The two fixed bones of a robot hand's palm are held only at the wrist end. Tie them together near the knuckles, and carry two 20 mm posts that support the palm's gripping plate.

The bones offer flat, level seats on their undersides, with M2 threads. With the first post's centre as datum, x toward the fingers and y toward the thumb, in mm:
- first post, screwed through into the middle finger's bone: (0, 0)
- second post, with a nut on its M2 stud: (1.9, 4.5)
- middle finger's bone: (11.3, −2.9) and (15.7, −4.1)
- forefinger's bone: (0.8, 17.0) and (7.7, 16.4)

The knuckle forks hang lower than the seats from x = 19 on. A 4 mm round boss under the middle finger's bone, at (5.5, −1.4), hangs 1 mm below the seats and carries a ball joint. A grasped object can push on the palm with 30 N, anywhere on the gripping plate, whose far corner is at (−18.9, −12.4). 20 a year.

All seats lie in one plane, so a flat plate is enough: 2 mm of 7075-T6, laser-cut, with its holes finished in a jig.

The outline follows the forces. A broad web joins the front screws of both bones and ties them together. Narrow arms, 4.8 mm wide, run out to the rear screw and the posts. Every 2.2 mm clearance hole keeps 1.3 mm of metal round it. The front edge ends at about x = 18, short of the forks. The web and the arms pass round the ball joint's boss, at least 1 mm clear of it.

The second post has no bone above it, and the gripping plate overhangs both posts. A push of 30 N at its far corner, 22.6 mm from the first post, tips it with 30 × 22.6 = 678 N mm. If all of this bent the second post's arm at the first post's hole, it would fall on 1.73 mm³: about 390 MPa, where 7075-T6 yields at some 470 MPa. The first post passes much of it straight into its bone, and a further arm ties the second post to the web as well, so the real figure is lower. The web also has two 3 mm holes.

The part in build123d (millimetres):

```python
"""Palm brace. The origin is in the wrist opening, x to the fingers and y to the thumb, so the first post is at (33.9, -0.6). The face at z = 2 lies against the bones."""

import math
from collections import namedtuple
from build123d import *

Finger = namedtuple("Finger", "name lengths knuckle yaw pitch roll lift curl side tip_arm", defaults=[5])
INDEX = Finger("Index", (32, 20, 25.5), (65.5, 13.5, 0), -5.5, 0, -5, 13, 0, -1)
MIDDLE = Finger("Middle", (42, 25, 29.5), (66.5, -9, 0), -14.5, 0, -4, 0, 0, 1)
M1_6 = 1.6
M2 = 2
M2_5 = 2.5
M3 = 3
M4 = 4
M6 = 6
CLEAR = {M1_6: 1.8, M2: 2.2, M2_5: 2.7, M3: 3.2, M4: 4.3, M6: 6.6}
LINK = 2
LOBE = 2.4
BRACE_X = {INDEX: (-31, -24), MIDDLE: (-33.7, -22, -17.5)}
BRACE_POST = (35.8, 3.9)  # centre of the second post; the first is at the rearmost of the middle finger's places in BRACE_X


def polar(radius, angle, centre=(0, 0)):
    return centre[0] + radius * math.cos(math.radians(angle)), centre[1] + radius * math.sin(math.radians(angle))


def heading(a, b):
    return math.degrees(math.atan2(b[1] - a[1], b[0] - a[0]))


def spot(frame, *point):
    """A point of a frame, in the frame that holds it."""
    return (frame * Pos(*point)).position


def plan(point):
    return point.X, point.Y


def belt(*circles):
    """The outline that a belt takes round circles (centre, radius), given anticlockwise."""
    pairs = list(zip(circles, circles[1:] + circles[:1]))
    normals = [heading(a, b) - math.degrees(math.acos((r - s) / math.dist(a, b))) for (a, r), (b, s) in pairs]
    with BuildSketch() as outline:
        with BuildLine():
            for ((a, r), (b, s)), normal, onward in zip(pairs, normals, normals[1:] + normals[:1]):
                Line(polar(r, normal, a), polar(s, normal, b))
                CenterArc(b, s, normal, (onward - normal) % 360)
        make_face()
    return outline.sketch


def disc(radius, *centres):
    with BuildSketch() as outline:
        with Locations(*(centres or [(0, 0)])):
            Circle(radius)
    return outline.sketch


def slab(sketch, low, high, mode=Mode.ADD, on=Plane.XY):
    """Extrudes a sketch between two heights over a plane, into the piece being built."""
    extrude(on.offset(low) * sketch, amount=high - low, dir=on.z_dir, mode=mode)


def holes(d, *centres, low=-60, high=60, on=Plane.XY):
    slab(disc(d / 2, *centres), low, high, Mode.SUBTRACT, on)


def knuckle_frame(f):
    return Pos(*f.knuckle) * Rot(Z=f.yaw) * Rot(Y=f.pitch) * Rot(X=f.roll)


BRACE_SCREWS = [plan(spot(knuckle_frame(f), x, 0, 0)) for f in (INDEX, MIDDLE) for x in BRACE_X[f]]
PALM_POSTS = [BRACE_SCREWS.pop(2), BRACE_POST]

with BuildPart() as brace:
    slab(belt(*[(corner, LOBE) for corner in (*BRACE_SCREWS[2:], (49, 10), BRACE_SCREWS[1])]), 0, LINK)
    for arm in (BRACE_SCREWS[:2], PALM_POSTS, (BRACE_POST, (43, 4.5))):
        slab(belt(*[(end, LOBE) for end in arm]), 0, LINK)
    holes(M3, (47.5, 1.5), (46, 7.5))
    holes(CLEAR[M2], *BRACE_SCREWS, *PALM_POSTS)

result = brace.part
```
